- Job: hold the middle bone of a finger up against the back of a powered glove, so that the glove can bend and straighten the joints on either side.
- Above it: a cloth strip on the back of the finger, 20 mm wide and 1 mm thick. The part hangs from the strip's underside.
- Before and behind it: woven gussets, 1 mm thick and 9 mm high, which do not stretch. One is sewn to each end of the part on each side of the finger. As the glove closes, each pair pulls along the finger with about 7 N, away from the part.
- Datum, the finger's middle joint: the end joint is 24 mm further on for an index finger, and 29 mm for a middle or ring finger. The stiff air link on the back ends 5.8 mm short of the end joint and is 7 mm long.
- Motion: the middle joint bends 85 deg and the end joint 60 deg. The part must stay out of both creases.
- Finger: about 17 mm wide, 50 to 60 mm round.
- Load: about 4 N square to the finger, for seconds at a time, on bare skin.
- Number: 1,200 a year.

The finger must be held between two creases, and the length under the stiff link is clear of both. So the sleeve is 7 mm long, exactly as long as the link.

It is a U of 1.5 mm jersey-faced neoprene, soft on skin and stretchy. Outside it is 20 mm wide, to match the strip above, which leaves 17 mm inside. Two 6 mm walls and a half-round floor make it 16 mm deep. With the strip across the top, the inside measures 17 + 12 + 27 = 56 mm round, and the cloth stretches to 60. A finger 50 mm round lies loose in it, so that fit must be tested.

At 4 N the skin under the floor carries 4 / (7 × 17) = 0.034 N/mm², or 34 kPa. That is acceptable for seconds but needs a comfort trial. A longer sleeve would press less, but forward it would crowd the end joint's crease, and backward it would stiffen the strip where that must stretch over the middle joint.

Along the finger, the gussets pull each side of the sleeve with 7 / 2 = 3.5 N, or 3.5 / (9 × 1.5) = 0.26 N/mm². So soft a cloth gives under that, and the trial must also show how far.

Laid flat, the part is a plain strip of 41 × 7 mm. A laser cuts it with no tool, and sewing gives it the U.

The model, in FreeCAD:

```python
"""Narrow sleeve, drawn on its side: x runs toward the fingertip from the middle of the sleeve's length,
y down from the strip's underside, and z across the finger from one outer side. The middle joint lies toward -x."""

import FreeCAD as App
import Part
from FreeCAD import Vector

CLOTH = 1.5
# over a finger's middle phalanx the link is a plain collar between two necks
COLLAR_LINK_L = 7
DIGIT_W = 20

length, depth = COLLAR_LINK_L, 16
wall = depth - DIGIT_W / 2
half = length / 2
radius = DIGIT_W / 2 - CLOTH


def spot(y, z):
    return Vector(-half, y, z)


outer = Part.Arc(spot(wall, 0), spot(depth, -DIGIT_W / 2), spot(wall, -DIGIT_W))
inner = Part.Arc(spot(wall, -DIGIT_W + CLOTH), spot(wall + radius, -DIGIT_W / 2), spot(wall, -CLOTH))

profile = Part.Wire([
    Part.LineSegment(spot(0, 0), spot(wall, 0)).toShape(),
    outer.toShape(),
    Part.LineSegment(spot(wall, -DIGIT_W), spot(0, -DIGIT_W)).toShape(),
    Part.LineSegment(spot(0, -DIGIT_W), spot(0, -DIGIT_W + CLOTH)).toShape(),
    Part.LineSegment(spot(0, -DIGIT_W + CLOTH), spot(wall, -DIGIT_W + CLOTH)).toShape(),
    inner.toShape(),
    Part.LineSegment(spot(wall, -CLOTH), spot(0, -CLOTH)).toShape(),
    Part.LineSegment(spot(0, -CLOTH), spot(0, 0)).toShape(),
])

result = Part.Face(profile).extrude(Vector(length, 0, 0))
Part.show(result)
```
